A towel rail is one steel tube, 24 mm across with a 1 mm wall, and its feet and wall brackets need something to screw into. Please design that anchor. There are five on each rail, so 250,000 a year.

Measured from the tube's axis, its end face must lie at 27 mm. There it meets either a steel sleeve of 12 mm outside and 6 mm inside diameter, or a 15 mm washer. M5 screws enter by up to 9 mm. Between 21 and 27 mm it passes through 12.4 mm holes in plastic supports; closer to the tube there is a round space of 18 mm.

The screw pulls with about 3 kN, and a foot on the point of tipping adds 6 Nm. The tube holds mains heating cable and must stay closed. The anchor is painted together with the tube.

The tube's wall is too thin to thread and may not be pierced, so the thread sits in a solid steel boss welded on the outside. At 250,000 a year it is cold headed from C10C steel, then drilled, tapped and coped.

The shank is 12 mm across, to match the sleeve and pass the 12.4 mm hole. It stands 15 mm above the tube's crown, which puts its face at 27 mm. Inside its chamfer the face has a radius of 5.7 mm, and the sleeve's bore leaves a ring from 3 mm outward. With 3 kN of preload this ring stays pressed all round up to 3 kN × (5.7² + 3²) / (4 × 5.7) mm = 5.5 Nm, so at the tipping load of 6 Nm one edge just begins to gape; 3.3 kN would keep it shut. The foot would rock right over the other edge only at 3 kN × 5.7 mm = 17 Nm, nearly three times the tipping load.

At the root the boss widens to 15 mm, 2 mm high above the crown. This spreads the load on the 1 mm wall, gives the weld a longer run and still fits the 18 mm space. The underside is coped to the tube's 12 mm radius so that it sits close for welding.

The M5 thread is 10.5 mm deep for the 9 mm of screw. The core hole stops at 12.5 mm, leaving 2.5 mm of steel over the tube.

The model, in CadQuery:

```python
"""Boss."""

import cadquery as cq

TUBE_D = 24
TUBE_R = TUBE_D / 2
BOSS_D, BOSS_L, BOSS_BASE_D, BOSS_BASE_ZS, BOSS_EDGE = 12, 15, 15, (-2.2, 2), 0.3
BOSS_THREAD, BOSS_CORE = (5, 10.5), (4.2, 12.5)  # M5, blind: diameter and depth


def boss_outline():
    """The headed boss's half section, as (radius, height over the tube's crown)."""
    (low, high), base, r, e = BOSS_BASE_ZS, BOSS_BASE_D / 2, BOSS_D / 2, BOSS_EDGE
    return [(0, low), (base - e, low), (base, low + e), (base, high - e), (base - e, high), (r + e, high), (r, high + e), (r, BOSS_L - e), (r - e, BOSS_L), (0, BOSS_L)]


def turned(*outline):
    """A round part from its half section, as (radius, z)."""
    return cq.Workplane("XZ").polyline(outline).close().revolve(360, (0, 0, 0), (0, 1, 0))


# Its wide base is coped to the tube
tube = cq.Workplane("YZ", origin=(0, 0, -TUBE_R)).circle(TUBE_R).extrude(BOSS_BASE_D, both=True)
boss = turned(*boss_outline()).cut(tube)
for d, depth in (BOSS_THREAD, BOSS_CORE):
    boss = boss.cut(cq.Workplane("XY", origin=(0, 0, BOSS_L)).circle(d / 2).extrude(-depth))

result = boss
```
